A tracked washing robot drives each toothed track belt at one end. This wheel returns the belt at the other end.

- Belt: T10, 110 mm wide, with a guide rib 6 wide and 4 high along its middle. The wheel must have 42 teeth, like the driven one.
- It turns on two 6003 bearings (17 x 35 x 10) on a fixed axle. Measured from the belt's middle, their inner faces lie at ±30 mm and their outer faces at ±40. Corrugated tolerance rings for a 37 mm bore surround them.
- Frame plates stand 59 mm to each side of the belt's middle.
- Belt pull on the axle: about 780 N at peak drive, plus the belt's preload.
- Wet, gritty and sunny; the wheel may reach 70 °C.
- We need 400 a year.

Acetal of a UV-stabilised grade stands the sun, runs wet without corrosion and cuts cleanly, and 400 a year do not repay a mould for a toothed, dished wheel. I turn it from bar and hob the teeth with a stock module 3 hob, shifted outward by 2.1 mm. One pass leaves the crest of the T10 tooth hardly any play, so a second pass to the same depth, with the blank turned by 0.36°, widens the grooves by 0.4 mm. The outside is 131.8 mm, as 42 teeth ask.

A groove 6.6 mm wide and 5.4 deep takes the rib, so no flanges are needed. Both faces are dished 32 mm deep, which leaves a 46 mm web and a rim about 5 mm thick under the teeth. Four 20 mm holes take out more weight.

Warm acetal grows away from a steel bearing, hence the sprung rings. Their seats are 36.9 mm across and 10.25 deep: the extra 0.25 mm lets the hub grow in length without loading the bearings. Between the seats the bore narrows to 29 mm and forms their shoulders.

The part in build123d (millimetres):

```python
"""Idler pulley."""

import math
from build123d import *

SIDES = (-1, 1)  # left, right
LEAD = 0.5  # lead-in chamfer on shafts and bores
BEARING = {6001: (12, 17.1, 28, 8), 6003: (17, 22.8, 35, 10), 6900: (10, 13.8, 22, 6), 2201: (12, 17.5, 32, 14)}  # bore, split, outside, width
ACETAL_GRIP = 0.09  # interference of seats in acetal
ACETAL_PLAY = 0.25  # behind each outer ring, as a warm roller or idler grows longer than its axle
SPRUNG_SEAT = 37  # bore for a tolerance ring round a 6003; its waves give 0.4, the acetal outgrows the steel by 0.2 at 70 C
T10 = 10
TEETH = 42
BELT_W = 110
PULLEY_D = TEETH * T10 / math.pi - 1.85
HOB_MODULE, HOB_SHIFT, PRESSURE_ANGLE, TOOTH_PLAY = 3, 0.7, 20, 0.4  # the grooves that take the T10 tooth come from a stock hob
RIB_GROOVE_W = 6.6
RIB_GROOVE_D = 121
DISH_D, DISH_DEPTH, DISH_R, HUB_D, HUB_W = 112, 32, 3, 47, 80
LIGHT_D, LIGHT_R, LIGHT_ANGLE = 20, 37, 65
CUT = Mode.SUBTRACT


def outline(points, radii=0, plane=Plane.XY):
    """A polygon with one radius, or a radius for each corner."""
    radii = radii if isinstance(radii, list) else [radii] * len(points)
    with BuildSketch() as sketch:
        with BuildLine():
            Polyline(*points, close=True)
        make_face()
        for point, radius in zip(points, radii):
            if radius:
                fillet(sketch.vertices().sort_by_distance((*point, 0))[0], radius)
    face = sketch.face()
    return plane * (face if face.normal_at().Z > 0 else -face)


def stepped(start, *steps, bore=False, lead=LEAD):
    """The (radius, z) line of a shaft or bore from its (diameter, end) steps, with lead-ins and broken edges."""
    way, line = (-1 if bore else 1), []
    for k, (d, end) in enumerate(steps):
        r = d / 2
        before = lead if k == 0 else 0.3 * (way * (d - steps[k - 1][0]) > 1)
        after = lead if k == len(steps) - 1 else 0.3 * (way * (d - steps[k + 1][0]) > 1)
        line += [(r - way * before, start), (r, start + before)] if before else [(r, start)]
        line += [(r, end - after), (r - way * after, end)] if after else [(r, end)]
        start = end
    return line


def turned(outside, inside=None):
    """Half the section of a round piece, to revolve about z."""
    inside = inside or [(0, outside[0][1]), (0, outside[-1][1])]
    return outline(outside + inside[::-1], plane=Plane.XZ)


def ring(outer, inner, z0, z1):
    """Half the section of a plain ring or groove."""
    return turned([(outer / 2, z0), (outer / 2, z1)], [(inner / 2, z0), (inner / 2, z1)])


def pulley_grooves():
    """The tooth spaces of a track pulley; a tooth stands on +x."""
    pitch_r, alpha = TEETH * HOB_MODULE / 2, math.radians(PRESSURE_ANGLE)
    space, flank = HOB_MODULE * (math.pi / 2 - 2 * HOB_SHIFT * math.tan(alpha)) + TOOTH_PLAY, []
    for r in (pitch_r + (HOB_SHIFT - 1.25) * HOB_MODULE, PULLEY_D / 2 + 0.2):
        roll = math.acos(pitch_r * math.cos(alpha) / r)
        half = space / 2 / pitch_r - (math.tan(alpha) - alpha) + (math.tan(roll) - roll)
        flank.append((r * math.cos(half), r * math.sin(half)))
    with BuildSketch() as sketch:
        with PolarLocations(0, TEETH, start_angle=180 / TEETH):
            add(outline(flank + [(x, -y) for x, y in flank[::-1]]))
    return sketch.sketch


PULLEY_OUTSIDE = stepped(-BELT_W / 2, (PULLEY_D, BELT_W / 2))
SEAT = HUB_W / 2 - BEARING[6003][3]
IDLER_SEAT = SPRUNG_SEAT - ACETAL_GRIP
IDLER_PULLEY_BORE = stepped(-HUB_W / 2, (IDLER_SEAT, ACETAL_PLAY - SEAT), (29, SEAT - ACETAL_PLAY), (IDLER_SEAT, HUB_W / 2), bore=True)
bore = IDLER_PULLEY_BORE

face, web = BELT_W / 2, BELT_W / 2 - DISH_DEPTH
dish = [(0, face), (0, HUB_W / 2), (HUB_D / 2, HUB_W / 2), (HUB_D / 2, web), (DISH_D / 2, web), (DISH_D / 2, face)]
with BuildPart() as part:
    revolve(turned(PULLEY_OUTSIDE), Axis.Z)
    for s in SIDES:
        revolve(outline([(r, s * z) for r, z in dish], [0, 0, 0, DISH_R, DISH_R, 0], Plane.XZ), Axis.Z, mode=CUT)
    revolve(turned(bore), Axis.Z, mode=CUT)
    revolve(ring(PULLEY_D + 2, RIB_GROOVE_D, -RIB_GROOVE_W / 2, RIB_GROOVE_W / 2), Axis.Z, mode=CUT)
    with PolarLocations(LIGHT_R, 4, start_angle=LIGHT_ANGLE):
        Hole(LIGHT_D / 2)
    extrude(pulley_grooves(), face, both=True, mode=CUT)

result = part.part
```
